- A radio receiver has to sit on a round carbon tube in an indoor drone, and its flat underside finds no hold there.
- Receiver: 50 × 14 × 4 mm, 5 g, held by foam tape, long side along the tube.
- Tube: 25 mm outside diameter. It has no holes at this place and may not be drilled.
- Leads leave the receiver at one short end, close to the tube, so keep it low: its underside at most 16 mm above the tube's axis.
- Three a year.

The tape needs a flat face as large as the receiver, and the tube offers only a line. The saddle is a 50 × 14 mm pad with a flat top and a hollow underside of 25.1 mm diameter, which leaves a thin film of space for glue on the 25 mm tube.

The top lies 14 mm above the tube's axis. That leaves about 1.5 mm of material over the crown and 3.6 mm at the long edges, enough for a part that carries 5 g and is backed by the tube everywhere. Being glued, it needs no clamp, screw or hole.

PA12 powder printing makes the hollow directly. For three a year that is simpler than setting up a cutter for so small a piece.

The model, in OpenSCAD:

```openscad
// Receiver saddle. Gives the radio receiver a flat seat on the tube.

$fn = 96;

TUBE_D = 25;
RECEIVER = [50, 14, 4];
RECEIVER_Z = 14;
eps = 0.01;

difference() {
    translate([-RECEIVER[0] / 2, -RECEIVER[1] / 2, TUBE_D / 3])
        cube([RECEIVER[0], RECEIVER[1], RECEIVER_Z - TUBE_D / 3]);
    rotate([0, 90, 0])
        cylinder(d = TUBE_D + 0.1, h = RECEIVER[0] + 2 * eps, center = true);
}
```
